The landing gear of a drone comes off as a unit, so each leg ends in a fitting that is pinned to the body. Datum: leg axis z, measured from the skid's axis.
- Leg: tube 22 outside, ending at z = 300, to be bonded. An M4 bolt crosses it along y at z = 270.
- Body bracket: a slot 12 wide in x, with a 6 mm pin along x at z = 328. The bracket's lower end is rounded about the pin and reaches 11 mm from it. It stands 22° off the leg's axis.
- On one leg a camera clamp, 27 bore and 20 high, grips this part, centred at z = 290.
- Load: in a full-thrust climb the gear, tank and packs pull with 210 N on one pin, if two legs carry all.
- Must enter the slot easily when four legs are fitted together. Outdoors; 160 a year.

The pull of 210 N is small: on a 6 mm pin through an 11.6 mm tongue it is 3 MPa. Fit and weight settle the shape instead.

The part is turned from 6061 bar, then its tongue is milled. The socket is 22.2 mm, for a thin glue line, and takes 38 mm of leg. The M4 bolt crosses it and sets the angle while the glue cures. The outside is 27 mm, the size of the camera's clamp, so the clamp fits any of the four.

Above the tube an 18 mm hollow takes out metal that carries little, and leaves a 4 mm floor under the tongue.

The shoulder lies 14 mm below the pin, so it clears the bracket's rounded end at any angle. The tongue has 0.2 mm of play on each side of the slot. Its tip is a cone, which leads it in when four heads must find their slots at once.

The part in FreeCAD (millimetres):

```python
"""Leg head."""

import FreeCAD as App
import Part
from FreeCAD import Vector

CLOSE_M4 = 4.2

LEG_D = 22
LEG_SPAN = (12, 300)
SLEEVE_D = 27
HEAD_BOLT = 270
HEAD_FROM = 262
HEAD_SHOULDER = 314
RELEASE_AT = 328
HEAD_TONGUE = 11.6
RELEASE_D = 6


def rod(d, a, b):
    """A round boss or hole from a to b."""
    way = Vector(*b) - Vector(*a)
    return Part.makeCylinder(d / 2, way.Length, Vector(*a), way)


def spun(profile):
    """A half section (radius, z), revolved about z."""
    points = [Vector(r, 0, z) for r, z in profile]
    face = Part.Face(Part.makePolygon(points + points[:1]))
    return face.revolve(Vector(0, 0, 0), Vector(0, 0, 1), 360)


HEAD_END = RELEASE_AT + 9
HEAD_OUTSIDE = [(SLEEVE_D / 2 - 0.8, HEAD_FROM), (SLEEVE_D / 2, HEAD_FROM + 0.8), (SLEEVE_D / 2, LEG_SPAN[1] + 4), (10, HEAD_SHOULDER), (10, HEAD_END - 4), (4, HEAD_END)]  # the cone leads the tongue into its slot
HEAD_INSIDE = [(LEG_D / 2 + 0.6, HEAD_FROM), (LEG_D / 2 + 0.1, HEAD_FROM + 0.5), (LEG_D / 2 + 0.1, LEG_SPAN[1])]
HEAD_HOLLOW, HEAD_FLOOR = 18, HEAD_SHOULDER - 4

head = spun([*HEAD_OUTSIDE, (0, HEAD_END), (0, LEG_SPAN[1]), *HEAD_INSIDE[::-1]])
head = head.cut(rod(HEAD_HOLLOW, (0, 0, LEG_SPAN[1]), (0, 0, HEAD_FLOOR)))
for s in (-1, 1):
    corner = Vector(s * (HEAD_TONGUE / 2 + 5) - 5, -15, HEAD_SHOULDER)
    head = head.cut(Part.makeBox(10, 30, HEAD_END - HEAD_SHOULDER, corner))
head = head.cut(rod(RELEASE_D, (-10, 0, RELEASE_AT), (10, 0, RELEASE_AT)))
head = head.cut(rod(CLOSE_M4, (0, -20, HEAD_BOLT), (0, 20, HEAD_BOLT)))

result = head.removeSplitter()
Part.show(result)
```
